This piece closes the inner end of a robot's battery drawer and carries the plug that parts when the drawer is pulled out. The drawer is a steel channel of 3 mm sheet, 179.9 mm wide outside and 72 high; take the middle of its underside as datum, y across and z up. The plug is 64 wide and 30 high, centred at y = 0, z = 127, on a foot 3 mm thick with two M4 screws at y = ±44, and its socket presses on it with 60 N. The battery, 17 kg, 165 wide and 163 high over the datum, ends 1.5 mm short of the channel's end. Slides run along the channel's sides, so nothing may stand out past y = ±90, and the drawer leaves through an opening whose upper edge is at z = 192. The robot is used indoors, and 30 are built a year.

The channel is welded steel, so a flat S235 plate of 3.04 mm closes it. It is laser cut, welded across the channel's end and coated with it. It is as wide as the channel, 179.9 mm, which keeps it out of the slides' way. The weld must keep out of it too: a bead outside the sides would hold the slides off. So the sides are welded from inside, where the battery leaves 4 mm, and the floor from below.

The plug sets the height. The plate ends 20 mm above the plug's middle, at 147, and passes well under the opening's edge at 192. Above the channel's sides it stands free, so the socket's push bends it: 60 N x 55 mm / (180 x 3.04² / 6) = 12 MPa. It needs no rib.

There is no room for nuts, because the battery is only 1.5 mm away. The M4 threads are cut in the plate itself. Four turns are enough for 60 N, and an M4x6 through the plug's 3 mm foot ends flush with the inner face. The corners are rounded to 6 mm for the hands that lift the battery. That rounds only the outline, and the laser leaves the edges of both faces sharp beside those hands, so they are broken by 0.3 mm all round before the plate is welded in.

CAD program (OpenSCAD, mm):

```openscad
// Drawer back, in the robot's coordinates: the brief's datum is at z = 98, and the channel ends at x = 205.

$fn = 96;
eps = 0.5;

PLATE = 3.04;
EDGE_BREAK = 0.3;  // on the cut edges that a hand meets
BULKHEAD_Y = 114;
SLIDE = [19.5, 53];
RAIL_SHIM = 1.5;  // packs of 0 to 3 at each screw set the side space after welding and coating
RAIL_Y = BULKHEAD_Y - PLATE - RAIL_SHIM;
DRAWER_Y = RAIL_Y - SLIDE[0];
DRAWER_Z = 98;
DRAWER_END = 205;
DRAWER_CORNER = 6;
PLUG_Z = 225;
PLUG_SCREW = 44;
PLUG_TAP = 4;  // threads stand at their major diameter


// Places children at x, with their own x and y along y and z.
module side(x) {
    translate([x, 0, 0]) rotate([90, 0, 90]) children();
}


// A round corner post with the edge break at both ends.
module corner() {
    cylinder(h = PLATE, r = DRAWER_CORNER - EDGE_BREAK);
    translate([0, 0, EDGE_BREAK])
        cylinder(h = PLATE - 2 * EDGE_BREAK, r = DRAWER_CORNER);
}


module drawer_end(low, high) {
    hull()
        for (y = [-DRAWER_Y + DRAWER_CORNER, DRAWER_Y - DRAWER_CORNER],
             z = [low + DRAWER_CORNER, high - DRAWER_CORNER])
            translate([y, z, 0]) corner();
}


side(DRAWER_END)
    difference() {
        drawer_end(DRAWER_Z, PLUG_Z + 20);
        for (y = [-PLUG_SCREW, PLUG_SCREW])
            translate([y, PLUG_Z, -eps])
                cylinder(h = PLATE + 2 * eps, d = PLUG_TAP);
    }
```
